Behind the motor of a classroom trainer a 20 mm code wheel spins in the open, and a cover must keep fingers, dust and light from it while the unit can still stand on its rear rim. Taking the shaft's axis and the rim's plane as datum, and looking from the motor: the opening is 40 mm wide and 40.4 high, its centre 1 mm below the axis, its corners cut by 1.5 mm, with a ledge 2 mm deep that has 1.6 mm pilot holes at (17, 16.2) and (-17, -18.2). Above the opening a notch for the motor's cable and cooling air, 21.4 mm wide, cuts through the top wall from the rim to 14.4 mm deep, and must stay open. The encoder's board lies 10.2 mm deep; on it stand a socket above the axis, 13.9 mm wide, 4.8 high and centred 2 mm left, and below the axis an 8 mm wide sensor that crosses the wheel's rim and reaches to 2.4 mm from the rim's plane. The motor may reach 60 °C, and 300 covers are needed a year.

One piece closes the opening and shrouds the wheel. It is printed in PETG, which bears the motor's heat, on its outer face with the shroud upwards, so nothing needs support.

The plate is 1.8 mm thick. On the 2 mm ledge it lies 0.2 mm inside the rim's plane, and the unit stands on the rim alone; inside, 0.4 mm remains to the sensor. Its outline has at least 0.2 mm of play all round.

The shroud is a ring of 24 mm bore and 1.2 mm wall, which leaves 2 mm round the wheel. It ends 0.5 mm short of the encoder's board. Two windows, 9 mm wide for the sensor and 14.9 mm for the socket, keep the same 0.5 mm at each side.

Two countersunk 2 mm screws in opposite corners hold it. Their 4.4 mm countersinks take the 4 mm heads flush, so they too stay off the table.

The model, in build123d:

```python
"""Rear lid. Keeps fingers, dust and light from the encoder.

Its origin is on the shaft's axis, in its outer face, 0.2 mm inside the rim's plane; +z points to the motor.
"""

from build123d import *

WIDTH, HEIGHT, LENGTH = 45.6, 48, 48
FRONT_WALL = 3
WALL = 2.8
TOP_WALL = 4.8
ROOM_W, ROOM_H, ROOM_DROP = WIDTH - 2 * WALL, HEIGHT - WALL - TOP_WALL, (TOP_WALL - WALL) / 2
LID_T, LID_SUNK, LID_PLAY, LID_CORNER, LID_EDGE = 1.8, 0.2, 0.2, 1.5, 0.3
LID_SCREW_INSET, LID_SCREW_HEAD_D, LID_SCREW_RIM = 3, 4, 0.2
SHROUD_BORE, SHROUD_WALL, SHROUD_GAP = 24, 1.2, 0.5  # ring round the code wheel, and its gap to the encoder's parts
LID_Y = LENGTH - LID_SUNK
LID_SCREWS = [(side * (ROOM_W / 2 - LID_SCREW_INSET), side * (ROOM_H / 2 - LID_SCREW_INSET) - ROOM_DROP) for side in (-1, 1)]
CAN_L = 32.6
CAP_PAD = 1
ENCODER_T = 1.2
SENSOR_W = 8
ENCODER_Z = -CAN_L - CAP_PAD - ENCODER_T  # the encoder board's outer face
PH_W = 13.9
PH_H = 4.8
PH_X = -2
HOLE_D = 2.2


def room_outline(corner, play=0):
    """The section of the motor's room, about the shaft, with its corners cut off."""
    with BuildSketch() as section:
        with Locations((0, -ROOM_DROP)):
            Rectangle(ROOM_W - 2 * play, ROOM_H - 2 * play)
        chamfer(section.vertices(), corner)
    return section.sketch


shroud_top = LID_Y - (FRONT_WALL - ENCODER_Z) - SHROUD_GAP
socket_top = shroud_top - PH_H
with BuildPart() as lid:
    with BuildSketch():
        add(room_outline(LID_CORNER, LID_PLAY))
    extrude(amount=LID_T)
    chamfer(lid.edges().filter_by(Plane.XY), LID_EDGE)

    # Shroud, with a window for the socket above and one for the sensor below
    with BuildSketch(Plane.XY.offset(LID_T)):
        Circle(SHROUD_BORE / 2 + SHROUD_WALL)
        Circle(SHROUD_BORE / 2, mode=Mode.SUBTRACT)
        Rectangle(SENSOR_W + 2 * SHROUD_GAP, SHROUD_BORE, align=(Align.CENTER, Align.MAX), mode=Mode.SUBTRACT)
    extrude(amount=shroud_top - LID_T)
    with Locations((PH_X, 0, socket_top)):
        Box(PH_W + 2 * SHROUD_GAP, SHROUD_BORE, PH_H, align=(Align.CENTER, Align.MIN, Align.MIN), mode=Mode.SUBTRACT)

    with Locations(*[Location((x, y, 0), (180, 0, 0)) for x, y in LID_SCREWS]):
        CounterSinkHole(HOLE_D / 2, LID_SCREW_HEAD_D / 2 + LID_SCREW_RIM, counter_sink_angle=90)

result = lid.part
```
